The engraver's work table has a centre piece, and you design what lies in front of and behind it. The centre piece is a length of slotted aluminium extrusion, 90 wide, 22 high and 372 long. Along each edge, at mid-height, runs a slot 4 deep with a 6.2 mouth.

Between it and your part we need a T-slot with the widths of DIN 650, 8 mm and 16 in the undercut, for M6 clamp bolts. Both rest on a 10 mm plate that offers you a bed 372 x 90. Its M5 screws come up from below at 92 either side of the middle, in two rows 70 apart. A plastic facing is bonded to your top, which must be level with the centre piece. The table takes 10 kg of work and 100 N from the cutter, in chips and coolant. 200 a year.

Half of the T-slot already exists in the centre piece's edge. If this part is cut from the same 90 x 22 extrusion and set 8 mm away, the two facing slots make the undercut: 8 + 4 + 4 = 16. Nothing has to be milled, and the tops are level because the section is the same. A solid bar would need a groove 4 deep milled along its whole edge.

So it is sawn to 372 and drilled from below. The four M5 threads, 13 deep, lie in the section's two solid outer webs, 35 either side of its middle, and leave the top unbroken for the facing. Above the slot at least 6 mm of metal takes the pull of the clamp bolts. The metal stays bare: 6063 stands the coolant, and a paint coat would wear off in the slot.

CAD program (build123d, mm):

```python
"""Outer table profile. Its length runs along z from one end, so its middle is at z = 186; its width lies on x, and its underside is the -y face."""

from typing import NamedTuple
from build123d import *

PITCH = {3: 0.5, 4: 0.7, 5: 0.8, 6: 1, 8: 1.25}
CLEARANCE = {3: 3.4, 4: 4.5, 5: 5.5, 6: 6.6, 8: 9}
COUNTERBORE = {3: (6, 3.2), 4: (8, 4.5), 5: (9.5, 5.5), 6: (11, 6.5)}
COUNTERSINK = 2.24  # times the screw's diameter, ISO 10642
PROFILE_W, PROFILE_T = 90, 22
SLOT_MOUTH, SLOT_LIP, SLOT_W, SLOT_DEPTH = 6.2, 1.8, 10, 4
WEB, WEB_T, MID_WEB_T, PROFILE_WALL = 35, 12, 8, 2
SEAT_DEPTH = 1
TABLE_L = 372
OUTER_SCREWS_X = 92


class Holes(NamedTuple):
    """Like holes in one face: the way that face looks ("+Z"), its level, the spots in the two other coordinates, and the depth.
    kind: tapped (blind), threaded (through), clear, counterbored or countersunk for a screw of that size; drilled, reamed (through) or dowel (reamed, blind) to that diameter."""
    kind: str
    size: float
    face: str
    level: float
    spots: list
    depth: float
    sunk: float = 0  # a counterbore's depth, where it isn't the usual one

    def counterbore(self):
        diameter, depth = COUNTERBORE[self.size]
        return diameter, self.sunk or depth

    def outward(self):
        return Vector(*[int(self.face[0] + "1") * (axis == self.face[1]) for axis in "XYZ"])

    def points(self):
        k = "XYZ".index(self.face[1])
        return [Vector(*spot[:k], self.level, *spot[k:]) for spot in self.spots]

    def mouths(self):
        return [Plane(origin=point, z_dir=self.outward()).location for point in self.points()]

    def drilled_depth(self):
        return self.depth + 2 * PITCH[self.size]


def drill(table):
    """Cuts a table of holes into the part that is being built."""
    for row in table.values():
        with Locations(*row.mouths()):
            if row.kind == "counterbored":
                CounterBoreHole(CLEARANCE[row.size] / 2, row.counterbore()[0] / 2, row.counterbore()[1], row.depth)
            elif row.kind == "countersunk":
                CounterSinkHole(CLEARANCE[row.size] / 2, COUNTERSINK * row.size / 2, row.depth, 90)
            else:
                Hole((CLEARANCE[row.size] if row.kind == "clear" else row.size) / 2, row.depth)
            if row.kind == "tapped":
                Hole((row.size - PITCH[row.size]) / 2, row.drilled_depth())


def grid(across, along):
    return [(u, v) for u in across for v in along]


def pair(half, about=0):
    return (about - half, about + half)


def box_corners(u0, u1, v0, v1, radius):
    return [(u0, v0, radius), (u1, v0, radius), (u1, v1, radius), (u0, v1, radius)]


def mirrored(half):
    """A whole outline from the corners of its right half."""
    return half + [(-u, v, radius) for u, v, radius in reversed(half)]


def outline(corners):
    """A sketch from corners (u, v, radius), given anticlockwise."""
    with BuildSketch() as sketch:
        Polygon(*[corner[:2] for corner in corners], align=None)
        for u, v, radius in corners:
            if radius:
                fillet(sketch.vertices().sort_by_distance((u, v, 0))[0], radius)
    return sketch.sketch


EDGE, FACE = PROFILE_W / 2, PROFILE_T / 2
SLOT_FLOOR = EDGE - SLOT_DEPTH
PROFILE = mirrored([(EDGE, -FACE, 1.5), (EDGE, -SLOT_MOUTH / 2, 0.5), (EDGE - SLOT_LIP, -SLOT_MOUTH / 2, 0.5), (EDGE - SLOT_LIP, -SLOT_W / 2, 0.5), (SLOT_FLOOR, -SLOT_W / 2, 0.5),
                    (SLOT_FLOOR, SLOT_W / 2, 0.5), (EDGE - SLOT_LIP, SLOT_W / 2, 0.5), (EDGE - SLOT_LIP, SLOT_MOUTH / 2, 0.5), (EDGE, SLOT_MOUTH / 2, 0.5), (EDGE, FACE, 1.5)])
CAVITY_IN, CAVITY_OUT, CAVITY_HALF = MID_WEB_T / 2, SLOT_FLOOR - WEB_T, FACE - PROFILE_WALL
CAVITIES = [box_corners(-CAVITY_OUT, -CAVITY_IN, -CAVITY_HALF, CAVITY_HALF, 2), box_corners(CAVITY_IN, CAVITY_OUT, -CAVITY_HALF, CAVITY_HALF, 2)]


def table_screws(x):
    return {"plate": Holes("tapped", 5, "-Y", -FACE, grid(pair(WEB), pair(x, TABLE_L / 2)), 13)}


TABLE_PROFILE_HOLES = table_screws(OUTER_SCREWS_X)
length = TABLE_L
table = TABLE_PROFILE_HOLES
beds = ()

with BuildPart() as part:
    extrude(outline(PROFILE), length)
    for cavity in CAVITIES:
        extrude(outline(cavity), length, mode=Mode.SUBTRACT)
    for bed in beds:
        extrude(Plane.XZ.offset(-FACE) * outline(bed), SEAT_DEPTH, mode=Mode.SUBTRACT)
    drill(table)

result = part.part
```
